The lower cabinet of our floor-standing slide stainer holds two waste containers and needs a front door. Measure from the vertical hinge pin and the cabinet's lower edge.

- Hinge: the leaf lies on the door's side, its inner face 3.4 mm from the pin towards the door. Its M4 holes are 12 mm in front of the pin, at heights 95, 175 and 255 mm. Their screws also earth the door, because the cabinet holds mains parts.
- Catch: a 20 N magnet, 14 mm across, 496 mm from the pin and 240 mm up. Its face is 21.8 mm in front of the pin.
- Handle: a bow with two M4 threads 96 mm apart.
- Room: 512 mm from the pin, 25 mm in front of it, and from the lower edge up to a fixed skirt at 444 mm.

The door hangs on the hinge alone and swings up to 180 degrees. Users grip its rim and wipe it with 70% ethanol. Yearly need: 250.

A magnet 21.8 mm in front of the pin and a hinge on the door's side both suit a shallow tray. I fold it from 1.21 mm steel DC01, 505.6 x 440 mm with 22 mm returns. The magnet meets the inside of the front skin and pulls on it directly, so there is no strike plate.

The returns stiffen the thin skin, and one of them takes the hinge screws. Extruded collars make those M4 threads 2.4 mm long, twice the sheet. The door weighs about 2.5 kg with its middle 256 mm from the pin, which is 6.3 N m. Over the 160 mm between the end screws that is 39 N.

The handle sits 461 mm from the pin, so the magnet lets go at 20 x 496 / 461 = 21.5 N. A 2 mm gap parts the door from the skirt.

The sheet is turret punched and folded. Square edges would be too sharp at the rim, because hands hold it there: both edges of the sheet have a 0.3 mm chamfer all round, made before powder coating. The program leaves the returns' ends square in the four corner gaps, and these are filed to match. The coat is masked at the three hinge holes, so that the screws earth the door.

CAD program (build123d, mm):

```python
"""Base door, closed. The origin is the middle of the cabinet's lower rear edge; y points to the front, z up. The hinge pin stands at x = -256.2, y = 587."""

from build123d import *

UP = Rot(0, 0, 0)
DOWN = Rot(180, 0, 0)
FRONT = Rot(-90, 0, 0)
LEFT = Rot(0, -90, 0)
UNDER = (Align.CENTER, Align.CENTER, Align.MAX)


def grid(xs, ys, zs, facing=UP):
    """Places at each x, y and z. A fastener's place is the face that its head bears on."""
    xs, ys, zs = (v if isinstance(v, (list, tuple)) else [v] for v in (xs, ys, zs))
    return [Pos(x, y, z) * facing for x in xs for y in ys for z in zs]


def on(frames, places):
    """The places, repeated in each frame."""
    frames, places = (v if isinstance(v, list) else [v] for v in (frames, places))
    return [frame * place for frame in frames for place in places]


def both(v):
    return -v, v


T = 1.21  # cabinets and covers
COLLAR = 1.2  # height of an extruded, tapped collar
W, D, DOOR_Y = 508, 586, 610
BASE_H = 500
SIDE_X = W / 2 - T
SKIRT = 56
KNUCKLE = 3.4
LEAF = 1.2
DOOR_PIN = Pos(-SIDE_X - KNUCKLE, D + 1, 175)
JAMB_SCREWS, DOOR_SCREWS = (grid(KNUCKLE - LEAF, y, (-80, 0, 80), LEFT) for y in both(12))
DOOR_HANDLE = Pos(205, DOOR_Y, 270) * FRONT * Rot(0, 0, 90)
HANDLE_PITCH = 96


def prism(axis, points, start, end, radii=()):
    """An outline drawn along x (y, z), y (x, z) or z (x, y); radii: pairs of corner and radius."""
    plane = {"x": Plane.YZ.offset(start), "y": Plane.XZ.offset(-end), "z": Plane.XY.offset(start)}[axis]
    with BuildPart() as body:
        with BuildSketch(plane) as outline:
            Polygon(*points, align=None)
            for corner, radius in radii:
                fillet(outline.vertices().sort_by_distance((*corner, 0))[0], radius)
        extrude(amount=end - start, dir=plane.z_dir)
    return body.part


def fold(axis, points, t, start, end, radius=None):
    """Sheet folded square along one face's line; the metal lies to the left of the line."""
    line, radius = [Vector(p) for p in points], radius or t
    left = [Vector(), *((b - a).normalized().rotate(Axis.Z, 90) * t for a, b in zip(line, line[1:])), Vector()]
    other = [p + a + b for p, a, b in zip(line, left, left[1:])]
    radii = []
    for k in range(1, len(line) - 1):
        outer, inner = (line[k], other[k]) if left[k].cross(left[k + 1]).Z > 0 else (other[k], line[k])
        radii += [((outer.X, outer.Y), radius + t), ((inner.X, inner.Y), radius)]
    add(prism(axis, [(p.X, p.Y) for p in line + other[::-1]], start, end, radii))


def holes(places, d, depth=6):
    with Locations(places):
        Cylinder(d / 2, 2 * depth, mode=Mode.SUBTRACT)


def collars(places, m, grip, t):
    """Extruded and tapped holes in a sheet that lies grip under the screws' heads."""
    with Locations(on(places, Pos(0, 0, -grip))):
        Cylinder((m + t) / 2, t + COLLAR, align=UNDER)
        Cylinder(m / 2, t + COLLAR, align=UNDER, mode=Mode.SUBTRACT)


def handle_screws(handle, t):
    return on(handle, grid(both(HANDLE_PITCH / 2), 0, -t, DOWN))


height = BASE_H

top = height - SKIRT - 2
with BuildPart() as piece:
    fold("z", [(SIDE_X, D + 2), (SIDE_X, DOOR_Y), (-SIDE_X, DOOR_Y), (-SIDE_X, D + 2)], T, 2 + 2 * T, top - 2 * T)
    fold("x", [(D + 2, 2), (DOOR_Y, 2), (DOOR_Y, top), (D + 2, top)], T, *both(SIDE_X - 2 * T))
    chamfer(piece.edges().group_by(Axis.Y)[0], 0.3)  # hands hold the rim
    collars(on(DOOR_PIN, DOOR_SCREWS), 4, LEAF, T)
    holes(handle_screws(DOOR_HANDLE, T), 4.5)

result = piece.part
```
